Under a motor's power connector, a cast seat with a 41 mm square foot is screwed to the flat top of the frame, and the joint must be tight to IP67. Take the seat's centre as datum, with x toward the shaft end. Four M3 screws stand on a 27 mm square and close the joint to 0.8 mm. Three phase leads drop through a milled slot in the frame, 16 mm along x and 19 mm across, with 5.5 mm corners, centred at x = -7.5 mm; its edge could chafe them. At x = 9.5 mm an earth lug with an 8 mm ring must lie on the frame's bare metal. Its flat neck, 3.2 mm wide, ends 5.2 mm from the centre of the ring and turns up there, so that the barrel passes over the sheet. Coolant reaches the outside. 10,000 a year.

One sheet has to seal the foot, guard the leads and leave the earth lug on metal. It is 1 mm NBR, die cut, and the screws squeeze it by a fifth.

The outside is 40.5 mm square, just inside the foot. For the leads there is an opening of 13.6 x 16.6 mm. It is 1.2 mm smaller than the frame's slot all round, so a lip of rubber covers the milled edge.

The lug gets a round hole of 11.6 mm, 1.8 mm clear of its ring, so that no rubber is trapped under the contact. The corners of its neck reach 5.4 mm from the centre and have only 0.4 mm, so the sheet must be lined up with the frame's screw holes before the lug is tightened. Between the two openings 4.4 mm of rubber is left, and outside them at least 4.9 mm up to the edge. The screw holes are 3.4 mm.

CAD program (build123d, mm):

```python
"""Pedestal gasket."""

from build123d import *

CLEAR = {3: 3.4, 4: 4.5, 6: 6.6}
GASKET = 1
WIRE_SLOT_AT, WIRE_SLOT, WIRE_SLOT_R, WIRE_SLOT_LIP = 93.5, (16, 19), 5.5, 1.2  # the gasket's lip keeps the leads off the edge
EARTH_AT = 76.5
EARTH_ROOM_R = 5.8
RECEPTACLES = {
    "power": dict(side=35, t=3.2, holes=27, thread=28.6, high=19.3, rear=25, pin=2.4, cap=31.4),  # MS3102A18-10P, 1 1/8-18 UNEF
    "brake": dict(side=25.4, t=2.6, holes=18.3, thread=15.9, high=15, rear=15.5, pin=1.6, cap=17.8),  # MS3102A10SL-3P, 5/8-24 UNEF
    "encoder": dict(side=38, t=3.2, holes=29.4, thread=31.8, high=19.5, rear=28.5, pin=1.6, cap=35.2),  # MS3102A20-29P, 1 1/4-18 UNEF
}
POWER_AT = 86
PEDESTAL_FOOT = (41, 0.8, 1.4)
PEDESTAL_R = 2


def square(side, x=0, y=0):
    return [(x + i * side / 2, y + j * side / 2) for i, j in ((-1, -1), (1, -1), (1, 1), (-1, 1))]


def seat_gasket(side, radius, holes, opening, opening_at=0.0):
    with BuildPart() as gasket:
        with BuildSketch():
            RectangleRounded(side, side, radius)
            with Locations((opening_at, 0)):
                Circle(opening / 2, mode=Mode.SUBTRACT)
            with Locations(*square(holes)):
                Circle(CLEAR[3] / 2, mode=Mode.SUBTRACT)
        extrude(amount=GASKET)
    return gasket.part


with BuildPart() as gasket:
    add(seat_gasket(PEDESTAL_FOOT[0] - 0.5, PEDESTAL_R + 1, RECEPTACLES["power"]["holes"], 2 * EARTH_ROOM_R, POWER_AT - EARTH_AT))
    with BuildSketch():
        with Locations((POWER_AT - WIRE_SLOT_AT, 0)):
            RectangleRounded(*(side - 2 * WIRE_SLOT_LIP for side in WIRE_SLOT), WIRE_SLOT_R - WIRE_SLOT_LIP)
    extrude(amount=GASKET, mode=Mode.SUBTRACT)

result = gasket.part
```
